The truss of a model telescope needs slanting braces between its flat frames. The frames are already fixed 228 mm apart, face to face, when the braces go in. Each frame has a round opening in the middle, at least 266 mm across, and the pegs stand around it.

Each brace runs between two pegs. The pegs are 4 mm in diameter, square to the frames, and stand 9 mm out of them. The upper peg is 100 mm to one side of the lower one. The lower peg is in place beforehand. The upper one is pushed down through its frame once the brace has been swung in beneath.

Allow 60 N along a brace. It is seen from all sides and should look like a thin straight rod. The truss is indoors. There are 24 in a model and one model a year, so 24.

The pegs are square to the frames but the brace slants, so its ends must be cranked. A tube lets the pegs sit inside, out of sight: 6 x 0.8 mm has a 4.4 mm bore, which leaves 0.2 mm a side for adhesive. At 60 N the pull and the crank's 5 mm offset together put about 25 MPa in the wall, and the bond on a 9 mm peg sees about 0.5 MPa.

Two equal and opposite bends of about 26 degrees join the ends. With a 15 mm radius and a 13 mm end leg, 9.5 mm stays straight, just enough for the peg.

The brace is lowered over its lower peg with its head in the upper frame's opening. The height is 227 mm, 1 mm less than the gap, so the head then swings in under the upper frame. Aluminium in the T4 temper takes the bends cold. Turned half round on its lower peg, the same part leans the other way, so one part serves both slants.

The part in FreeCAD (millimetres):

```python
"""Diagonal."""

import math

import FreeCAD as App
import Part
from FreeCAD import Vector

BAY = 240
FRAME_T = 12
ROD_D = 6
ROD_SPREAD = 50
ROD_WALL, ROD_R, ROD_STUB, ROD_GAP = 0.8, 15, 13, 1  # the diagonals are tubes; their cranked ends stand between the frames
ROD_H = BAY - FRAME_T - ROD_GAP
DIAGONAL_PATH = [(0, 0), (0, ROD_STUB), (2 * ROD_SPREAD, ROD_H - ROD_STUB), (2 * ROD_SPREAD, ROD_H)]
d = ROD_D
r = ROD_R
points = [Vector(x, 0, z) for x, z in DIAGONAL_PATH]
wall = ROD_WALL

edges = []
start = points[0]
for before, corner, after in zip(points, points[1:], points[2:]):
    u = (corner - before).normalize()
    v = (after - corner).normalize()
    half = u.getAngle(v) / 2
    setback = r * math.tan(half)
    arc_start = corner - u * setback
    arc_mid = corner + (v - u).normalize() * (r / math.cos(half) - r)
    arc_end = corner + v * setback
    edges.append(Part.LineSegment(start, arc_start).toShape())
    edges.append(Part.Arc(arc_start, arc_mid, arc_end).toShape())
    start = arc_end
edges.append(Part.LineSegment(start, points[-1]).toShape())
path = Part.Wire(edges)


def sweep(radius):
    profile = Part.Wire([Part.makeCircle(radius, points[0], Vector(0, 0, 1))])
    return path.makePipeShell([profile], True, False)


rod = sweep(d / 2).cut(sweep(d / 2 - wall))

result = rod
Part.show(result)
```
